The encoder on the back of a servo motor needs a lid that keeps out water to IP67, survives a 0.5 m drop of the boxed 18 kg motor and carries the signal connector, which is plugged in from above. It closes on a flat gasket and is held by four M4 screws on a 106 mm circle at 45°; from the centre of that joint, Y up and Z rearwards, the encoder reaches 43 mm from the axis at Z 12, its plug reaches Z 39, and the wires loop round them at a radius of 41 mm. The connector's axis is at Z 23.8; it has a 38.1 mm square flange, M3 screws on a 29.4 mm square, a 28.6 mm barrel and solder cups that reach 10 mm below its gasket's top. No more than 68.8 mm of length is free, and 10,000 are needed a year.

A blow on the rear end of an 18 kg motor calls for metal, and 10,000 a year pay for a die, so the cover is cast in A380 with 2.5 mm walls. It is a 94 mm drum, 45.8 mm long, with 43 mm inside depth. The room is 89 mm across at the foot and still clears the wire loop at the far end after draft.

A tower 43 mm wide rises to a flat at Y 65. The solder cups then end at about Y 56, 15 mm above the wire loop, so the wires can bend. The connector's M3 holes must not leak into the cover. Two rails under the tower's roof thicken it there and keep the holes blind.

The foot is 6 mm thick, with an ear for each M4 screw, to press the gasket evenly. Foot and tower top are milled flat; the other outer faces stay as cast under powder coating.

The part in CadQuery (millimetres):

```python
"""Encoder cover."""

import math
import cadquery as cq

STOCK = 0.6  # on die-cast faces that are machined
POCKET_DRAFT = 3
TAP_DRILL = {2: 1.6, 2.5: 2.05, 3: 2.5, 4: 3.3, 5: 4.2, 8: 6.8, 10: 8.5}
CLEARANCE = {2: 2.2, 2.5: 2.9, 3: 3.4, 4: 4.5, 5: 5.5, 8: 9, 10: 11}
DRILL_POINT = 140
GASKET_GAP = 1.2
FLANGE_T = 18
FRAME_L = 117
BRACKET_T = 10
SIGNAL_SHELL = dict(flange=38.1, holes=29.4, thread=31.75, length=19, barrel=28.6)  # 20-29, 1-1/4-18 UNEF
SHELL_M = 3
SHELL_TAP_H = 6
SHELL_DRILL_H = 6.8
BARREL_PLAY = 0.9
END_AT, COVER_D, COVER_WALL, COVER_R, FOOT_T, FOOT_D = 192, 94, 2.5, 2, 6, 100
TOWER_W, TOWER_Y, TOWER_ROOF, SIGNAL_AT = 43, 65, 5.5, 170
RAIL_X, RAIL_W, RAIL_H, RAIL_FROM = 15.5, 9.6, 9, 4.5  # rails under the roof keep the receptacle's screw holes blind
COVER_PCD = 106
COVER_EAR_D = 11
COVER_M = 4
BRACKET_AT = FLANGE_T + FRAME_L
BODY_END_AT = BRACKET_AT + BRACKET_T
COVER_AT = BODY_END_AT + GASKET_GAP
COVER_L = END_AT - COVER_AT


def run(height, angle):
    """How far a face that leans by angle moves over height."""
    return height * math.tan(math.radians(angle))


def polar(radius, angle):
    return radius * math.cos(math.radians(angle)), radius * math.sin(math.radians(angle))


def circle_of(pcd, count, first):
    return [polar(pcd / 2, first + k * 360 / count) for k in range(count)]


def square_of(side):
    return [(i * side / 2, j * side / 2) for i, j in ((1, 1), (-1, 1), (-1, -1), (1, -1))]


COVER_SCREWS = circle_of(COVER_PCD, 4, 45)


def drilling(d, depth, m, tapped):
    """The room of a hole that goes down along Y from y = 0 and ends in the drill's point, tapped M m so deep."""
    return (
        cq.Workplane("XY")
        .polyline([
            (0, 0),
            (m / 2, 0),
            (m / 2, -tapped),
            (d / 2, -tapped),
            (d / 2, -depth),
            (0, -depth - run(d / 2, 90 - DRILL_POINT / 2)),
        ])
        .close()
        .revolve(360, (0, 0, 0), (0, 1, 0))
    )


def cover_outline(d, width, top, radius):
    """A drum with a tower for the receptacle."""
    x = width / 2
    y = math.sqrt((d / 2) ** 2 - x**2)
    outline = (
        cq.Workplane("XY", origin=(0, 0, -STOCK))
        .moveTo(x, y)
        .lineTo(x, top)
        .lineTo(-x, top)
        .lineTo(-x, y)
        .threePointArc((0, -d / 2), (x, y))
        .close()
        .val()
    )
    return cq.Workplane(outline.fillet2D(radius, outline.Vertices())).toPending()


def cover_foot(z, top, inset=0):
    """The outline of the foot at height z, with an ear for each screw."""
    r = FOOT_D / 2 - inset
    x = (TOWER_W + FOOT_D - COVER_D) / 2 - inset
    ear = COVER_EAR_D / 2 - inset
    tower = math.degrees(math.acos(x / r))
    root = math.degrees(math.asin(ear / r))
    side = math.degrees(math.atan2(ear, COVER_PCD / 2))
    side_r = math.hypot(COVER_PCD / 2, ear)

    at = 180 - tower
    foot = (
        cq.Workplane("XY", origin=(0, 0, z))
        .moveTo(x, top - inset)
        .lineTo(-x, top - inset)
        .lineTo(*polar(r, at))
    )
    for angle in (135, 225, 315, 405):
        foot = (
            foot.threePointArc(polar(r, (at + angle - root) / 2), polar(r, angle - root))
            .lineTo(*polar(side_r, angle - side))
            .threePointArc(polar(COVER_PCD / 2 + ear, angle), polar(side_r, angle + side))
            .lineTo(*polar(r, angle + root))
        )
        at = angle + root
    wire = foot.threePointArc(polar(r, (at + 360 + tower) / 2), polar(r, tower)).close().val()
    corners = [v for v in wire.Vertices() if math.hypot(v.X, v.Y) < FOOT_D / 2 + 0.01 or v.Y > top - 1]
    return wire.fillet2D(2, corners)


def cover_room():
    return (
        cover_outline(COVER_D - 2 * COVER_WALL, TOWER_W - 2 * COVER_WALL, TOWER_Y - TOWER_ROOF + 1, 3)
        .extrude(COVER_L + STOCK - COVER_WALL, taper=1.5)
        .faces(">Z")
        .edges()
        .fillet(1.2)
    )


def cover_rail():
    length = COVER_L - 1 - RAIL_FROM
    inset = run(length, 1)
    width, height = RAIL_W, RAIL_H - 1.5
    low = cq.Sketch().rect(width - 2 * inset, height - 2 * inset).vertices().fillet(2 - inset)
    high = cq.Sketch().rect(width, height).vertices().fillet(2)
    return (
        cq.Workplane("XY", origin=(RAIL_X, TOWER_Y - RAIL_H + height / 2, RAIL_FROM))
        .placeSketch(low, high.moved(cq.Location(cq.Vector(0, 0, length))))
        .loft(ruled=True)
        .faces("<Z")
        .edges()
        .fillet(0.8)
    )


def encoder_cover_casting():
    roof = TOWER_Y + STOCK + run(COVER_L, 1)
    drum = (
        cover_outline(COVER_D, TOWER_W, roof, 2.5)
        .extrude(COVER_L + STOCK, taper=1)
        .faces(">Z")
        .edges()
        .fillet(COVER_R - 0.5)
    )
    foot = cq.Solid.makeLoft(
        [
            cover_foot(-STOCK, roof + 0.3),
            cover_foot(FOOT_T, roof + 0.3, run(FOOT_T + STOCK, POCKET_DRAFT)),
        ],
        True,
    )
    rail = cover_rail()
    return (
        drum.union(cq.Workplane(obj=foot))
        .cut(cover_room())
        .union(rail)
        .union(rail.mirror("YZ"))
    )


signal_z = SIGNAL_AT - COVER_AT

# machined foot and tower top
cover = encoder_cover_casting().intersect(
    cq.Workplane("XY").box(FOOT_D + 10, 2 * TOWER_Y, COVER_L + 1, centered=(True, True, False))
)

cover = cover.cut(
    cq.Workplane("XY").pushPoints(COVER_SCREWS).circle(CLEARANCE[COVER_M] / 2).extrude(FOOT_T)
)

# receptacle
cover = cover.cut(
    cq.Workplane("XZ", origin=(0, TOWER_Y, signal_z))
    .circle((SIGNAL_SHELL["barrel"] + BARREL_PLAY) / 2)
    .extrude(RAIL_H + 1)
)
shell_hole = drilling(TAP_DRILL[SHELL_M], SHELL_DRILL_H, SHELL_M, SHELL_TAP_H)
for u, v in square_of(SIGNAL_SHELL["holes"]):
    cover = cover.cut(shell_hole.translate((u, TOWER_Y, signal_z + v)))

result = cover
```
